A suction tool hangs 26 mm below a Ø63 collar on a robot's wrist, and this part bridges the gap. Both neighbours have a Ø20 recess, 3.5 mm deep, on the common axis. Four M4 screws on Ø35, at 45°, come down through the collar and pull into threads in the tool body. The wrist can bend the joint with 54 N m. The part may not stand out beyond the collar. It is used indoors, and 400 are needed a year.

The long screws pass straight through and clamp the whole stack, so this piece needs no threads; it only has to be square, stiff and centred. I turn it from 6061 bar and drill four 4.5 mm holes.

Each end has a Ø19.96 pilot, 3 mm high, which centres it in the recess without touching the bottom, so the flat faces carry the clamping. The body is Ø44, leaving 2.25 mm outside the screw holes. At 54 N m it sees about 7 MPa. A 12 mm bore down the middle saves 10 g on the end of the arm.

CAD program (CadQuery, mm):

```python
"""Tool neck. z = 0 is the robot's tool flange, 41 above the collar's lower face; z points up, toward the wrist."""

import cadquery as cq

CLEAR = {2: 2.4, 2.5: 2.9, 3: 3.4, 4: 4.5, 5: 5.5, 6: 6.6, 10: 11}
SLIP = 0.04
LEAD = 0.4
ADAPTER = 12
COUPLING = 8
PLATE = 12
COLLAR = 9
TOOL_NECK = (44, 26)
TOOL_PILOT = (20, 3)
PLATE_AT = -ADAPTER - COUPLING
BODY_AT = PLATE_AT - PLATE - COLLAR - TOOL_NECK[1]
TIE_SCREWS = (17.5, 4, 45)


def cylinder(d, z, height):
    return cq.Workplane("XY", origin=(0, 0, z)).circle(d / 2).extrude(height)


def tie_holes(top, depth):
    radius, count, start = TIE_SCREWS
    return (
        cq.Workplane("XY", origin=(0, 0, top))
        .polarArray(radius, start, 360, count)
        .circle(CLEAR[4] / 2)
        .extrude(-depth)
    )


pilot_at = BODY_AT - TOOL_PILOT[1]
length = TOOL_NECK[1] + 2 * TOOL_PILOT[1]

body = cylinder(TOOL_NECK[0], BODY_AT, TOOL_NECK[1]).edges("%CIRCLE").chamfer(LEAD)
pilots = cylinder(TOOL_PILOT[0] - SLIP, pilot_at, length).edges("%CIRCLE").chamfer(LEAD)

result = (
    body.union(pilots)
    .cut(cylinder(12, pilot_at - 1, length + 2))
    .cut(tie_holes(BODY_AT + TOOL_NECK[1], TOOL_NECK[1] + 0.5))
)
```
